Close the right end of a printer's climate enclosure so that operators can still see the syringe and the buffer bottle behind it.

The opening is 790 x 790 mm between aluminium bars. Each bar has a slot facing the opening, 5.4 mm wide and 8 mm deep. The slots stop at the opening's corners, where solid blocks join the bars. The panel drops in from above before the top bar goes on, and screws in that bar then stop it rattling.

The air inside is humid and near 20 °C. In transport the temperature may differ by 20 °C from that at assembly. Nothing is mounted on the panel. We build 20 machines a year.

Clear extruded acrylic, 5 mm thick, fits the 5.4 mm slots and gives the view. Extruded sheet keeps within 5%, so it is 5.25 mm at most; cast sheet may be 5.9 mm thick and not go in. At this size it weighs about 3.9 kg, where glass of the same thickness would weigh 8 kg. A laser cuts the whole outline in one pass.

The sheet is 804.6 mm square, so it laps 7.3 mm into each slot and leaves 1.4 mm in all for growth. Over 20 °C acrylic grows 0.00007 x 805 x 20 = 1.1 mm. Humid air on one face swells it by about 0.05%, or 0.4 mm, but the aluminium frame also grows 0.000023 x 805 x 20 = 0.4 mm, so the sheet stays free. If it rests on the bottom of the lower slot, 6.6 mm still lies in the upper one.

Each corner has a 9 mm square notch, which keeps a centred sheet 1.7 mm clear of the solid corner blocks' faces. On the bottom of the lower slot 1 mm is left, and if the sheet also slides to the bottom of a side slot, the notch's rounded inside corner still clears the block's sharp one by 0.6 mm. An 8.5 mm notch would overlap it there by 0.1 mm and take the sheet's weight. There are no holes, and the notches' inside corners have a 2 mm radius, so cracks have little to start from.

The model, in build123d:

```python
"""Right panel."""

from build123d import *

CUT = Mode.SUBTRACT


def grid(us, vs):
    return [(u, v) for u in us for v in vs]


def both(size, middle=0):
    return [middle - size, middle + size]


BAR = 45
POST = 50
DEPTH = 890
FRAME_BOTTOM = 770
FRAME_TOP = 1650
IN_Y = DEPTH / 2 - POST
IN_Z = (FRAME_TOP - FRAME_BOTTOM) / 2 - BAR
PANEL_T = 5
PANEL_NOTCH = 9  # clears the corner block even when the sheet lies on the bottoms of two slots
ACRYLIC_LAP = 7.3  # leaves the acrylic 1.4 to grow in its slots, enough for 20 degrees


def level(z):
    return Plane.XY.offset(z)


def pads(plane, centres, size, radius, amount, mode=Mode.ADD):
    """Rectangles with round corners, extruded from a plane."""
    with BuildSketch(plane) as sketch:
        with Locations(*centres):
            if not radius:
                Rectangle(*size[:2])
            elif radius < min(size[:2]) / 2:
                RectangleRounded(*size[:2], radius)
            else:
                SlotOverall(max(size[:2]), min(size[:2]), rotation=90 * (size[1] > size[0]))
    extrude(sketch.sketch, amount, dir=plane.z_dir, mode=mode)


def panel(half_u, half_v, lap=ACRYLIC_LAP):
    """A panel that laps into the slots round an opening, notched at the corner blocks."""
    u, v = half_u + lap, half_v + lap
    pads(level(-PANEL_T / 2), [(0, 0)], (2 * u, 2 * v), 0, PANEL_T)
    pads(level(-PANEL_T / 2), grid(both(u), both(v)), (2 * PANEL_NOTCH,) * 2, 2, PANEL_T, CUT)


with BuildPart() as part:
    panel(IN_Y, IN_Z)

result = part.part
```
